This latch holds a wound breaker spring. It props a Ø10 hardened pin on a cam, 70 mm from the latch's pivot, against 280 N directed straight at the pivot. The cam strikes it at the end of each winding.

Datum: pivot axis, x towards the pin, angles anticlockwise. It turns on a Ø9.95 pin and must let go by swinging clockwise, up to 14°.

- A push-button's cone, axis at (−11.9, 50), comes through the plane. It grows from 2.6 to 9 mm radius and must push the latch towards +x.
- A coil pushes 50 N, 52 mm from the pivot along 200°. Its plunger rests 7.5 mm off that line.
- A return spring of 5 N hooks on a 5 mm pressed pin, 30 mm out on the same line.
- A switch plunger waits at (15, −11.1), to be pressed as the latch swings.

The cam's pin stands 14 mm out of the cam's face. Greased, indoors; 300 a year.

Since the force points at the pivot, the latch can be a straight prop in compression, and mostly friction resists release. With grease (0.1) that is 28 N at 65 mm, or 1.82 N m. The same 28 N at the pivot pin's 5 mm radius adds 0.14 N m, and the return spring 5 N × 30 mm = 0.15 N m, which makes 2.1 N m. The coil gives 50 N × 52 mm = 2.6 N m.

The end face is curved about the pivot, to a radius of 64.9 mm, so the force still points at the pivot as the latch swings. On a flat face the pin would bear up to 2 mm off that line and resist with another 280 N × 2 mm = 0.56 N m. That would make 2.67 N m, slightly more than the coil's steady push can overcome. Even with the curve the margin is modest, so the end face must stay smooth. I mill the latch from 8 mm 42CrMo4, nitride it and grind the bores.

The prop ends at 64.9 mm, 0.1 short of the pin. Its end face reaches only 2.5 mm past the force line, so about 2.2° of swing frees the cam. On the other side it is 11 mm deep, which brings its edge up to the switch plunger.

Two arms grow from the 24 mm hub. One, 14 mm wide, runs along 200° for coil and return spring. The other is a finger whose edge stands 3 mm from the button's axis, so the cone's tip enters freely before it pushes. Inside corners have 3.5 mm radii.

The part in FreeCAD (millimetres):

```python
"""Closing latch. A prop against the cam's pin, 15 degrees past the spring's dead centre."""

import math
import FreeCAD as App
import Part
from FreeCAD import Vector

RING_W = 375
AXIS_X = (222, RING_W + 222, 1024)  # middle of each drive
WINDOWS = ((1532, 14), (1463, 13), (1376, 11))  # position, spring state, counter: height over the floor, size
BUTTONS = ((1018, 1540), (1071, 1540))
PRESS = 0.02  # holes for pressed pins are reamed so much under
PIN_D = 10
MAIN_AT, CAM_AT = (AXIS_X[2], 1565), (990, WINDOWS[1][0])
ROLLER_ARM = 80
ROLLER_OPEN = 270
BREAKER_TURN = 40
LATCH_HUB_D = 24
CATCH_R = 50
CATCH_ANGLE = 160
LATCH_L = 70
LATCH_T = 8
CONE_TOUCH = 3
COIL_Z = (1598, 1445)
LATCH_SPRING_Z = (1576, 1474)
LATCH_ARM_W = (14, 10)


def polar(r, angle, about=(0, 0)):
    return about[0] + r * math.cos(math.radians(angle)), about[1] + r * math.sin(math.radians(angle))


def heading(a, b):
    return math.degrees(math.atan2(b[1] - a[1], b[0] - a[0]))


def seen_from(origin, angle, point):
    """The point in the frame of a lever that lies at origin, turned by angle."""
    return polar(math.dist(origin, point), heading(origin, point) - angle)


ROLLER_CLOSED = ROLLER_OPEN + BREAKER_TURN
LATCH_ANGLE = (CATCH_ANGLE + 90, ROLLER_CLOSED - 90)  # each latch lies along the force on it
LATCH_AT = (polar(-LATCH_L, LATCH_ANGLE[0], polar(CATCH_R, CATCH_ANGLE, CAM_AT)),
            polar(-LATCH_L, LATCH_ANGLE[1], polar(ROLLER_ARM, ROLLER_CLOSED, MAIN_AT)))
LATCH_PIN_AT = [(x, z) for (x, _), z in zip(LATCH_AT, LATCH_SPRING_Z)]


def upright_edges(shape):
    return [e for e in shape.Edges if abs(e.CenterOfMass.z - LATCH_T / 2) < 1e-4]


def rect(x0, x1, y0, y1, r):
    box = Part.makeBox(x1 - x0, y1 - y0, LATCH_T, Vector(x0, y0, 0))
    return box.makeFillet(r, upright_edges(box))


def slot(a, b, w):
    a, b = Vector(a[0], a[1], 0), Vector(b[0], b[1], 0)
    along = (b - a).normalize() * (w / 2)
    side = Vector(-along.y, along.x, 0)
    outline = Part.Wire([
        Part.LineSegment(a - side, b - side).toShape(),
        Part.Arc(b - side, b + along, b + side).toShape(),
        Part.LineSegment(b + side, a + side).toShape(),
        Part.Arc(a + side, a - along, a - side).toShape(),
    ])
    return Part.Face(outline).extrude(Vector(0, 0, LATCH_T))


def prop(reach, y0, y1, r):
    """Its end face is curved about the pivot, so that the pin's force points there while the latch swings."""
    low, high = [Vector(math.sqrt(reach**2 - y**2), y, 0) for y in (y0, y1)]
    outline = Part.Wire([
        Part.LineSegment(Vector(0, y0, 0), low).toShape(),
        Part.Arc(low, Vector(reach, 0, 0), high).toShape(),
        Part.LineSegment(high, Vector(0, y1, 0)).toShape(),
        Part.LineSegment(Vector(0, y1, 0), Vector(0, y0, 0)).toShape(),
    ])
    bar = Part.Face(outline).extrude(Vector(0, 0, LATCH_T))
    return bar.makeFillet(r, upright_edges(bar))


def inside_corners(shape):
    """The upright edges where the arms leave the hub."""
    return [e for e in upright_edges(shape)
            if abs(math.hypot(e.CenterOfMass.x, e.CenterOfMass.y) - LATCH_HUB_D / 2) < 1e-3]


def latch_hub(k):
    """Hub, and the upright arm on which coil and return spring work. Gives the button's place too."""
    pivot, angle = LATCH_AT[k], LATCH_ANGLE[k]
    far = max(COIL_Z[k], LATCH_SPRING_Z[k], key=lambda z: abs(z - pivot[1]))
    hub = Part.makeCylinder(LATCH_HUB_D / 2, LATCH_T)
    arm = slot((0, 0), seen_from(pivot, angle, (pivot[0], far + math.copysign(6, far - pivot[1]))), LATCH_ARM_W[k])
    return hub.fuse(arm), seen_from(pivot, angle, BUTTONS[k])


def latch_holes(k):
    x, y = seen_from(LATCH_AT[k], LATCH_ANGLE[k], LATCH_PIN_AT[k])
    return [Part.makeCylinder(5, LATCH_T),
            Part.makeCylinder((5 - PRESS) / 2, LATCH_T, Vector(x, y, 0))]


hub, (x, y) = latch_hub(0)
latch = hub.multiFuse([
    prop(LATCH_L - PIN_D / 2 - 0.1, -11, 2.5, 0.5),
    rect(x + CONE_TOUCH, 2, 0, y + 6, 2),
]).removeSplitter()
latch = latch.makeFillet(3.5, inside_corners(latch))
latch = latch.cut(latch_holes(0))

result = latch
Part.show(result)
```
